The spare end of an adjustable swing rope hangs where children can reach it. Cut braid frays, so the end needs a permanent cover that is also easy to pull when the rope is reset.

- Rope: 8 mm braided polypropylene, cut square.
- The covered end may have to pass through an 18 mm bore when the rope is threaded.
- It carries only a hand's tug, but must not come off.
- No sharp edges or loose small parts.
- Outdoors in full sun.
- 80,000 a year.

A separate cap would need glue or a crimp, and a child could work it loose. I mould the cover straight onto the rope in UV-stabilised PP, the same plastic family as the braid, so that it grips the strands along 45 mm. Plain PP would turn brittle in the sun and shed pieces.

The rope's end stops 3 mm short of the tip, which is closed, so no strand shows. The body is 12 mm across, a 2 mm wall over the rope. Four ribs at 12 mm pitch rise to 16 mm and give wet fingers a hold; that still passes the 18 mm bore with 2 mm to spare. Their flanks slope, so they don't catch as the end is drawn through. The mould parts along the rope's axis, where a round section releases without added draft.

CAD program (CadQuery, mm):

```python
"""Rope sleeve. Moulded over the rope's end, which reaches down to z = 0."""

import cadquery as cq

ROPE_D = 8
SLEEVE_D, SLEEVE_RIB_D, SLEEVE_L, SLEEVE_RIBS, SLEEVE_TIP = 12, 16, 48, 4, 3

pitch, r = SLEEVE_L / SLEEVE_RIBS, SLEEVE_D / 2
ribs = [(x, (i + f) * pitch - SLEEVE_TIP) for i in range(SLEEVE_RIBS) for x, f in ((r, 0.3), (SLEEVE_RIB_D / 2, 0.55), (SLEEVE_RIB_D / 2, 0.75), (r, 1))]

result = (
    cq.Workplane("XZ")
    .polyline([(0, 0), (0, -SLEEVE_TIP), (r - 2, -SLEEVE_TIP), *ribs, (ROPE_D / 2, SLEEVE_L - SLEEVE_TIP), (ROPE_D / 2, 0)])
    .close()
    .revolve(360, (0, 0, 0), (0, 1, 0))
)
```
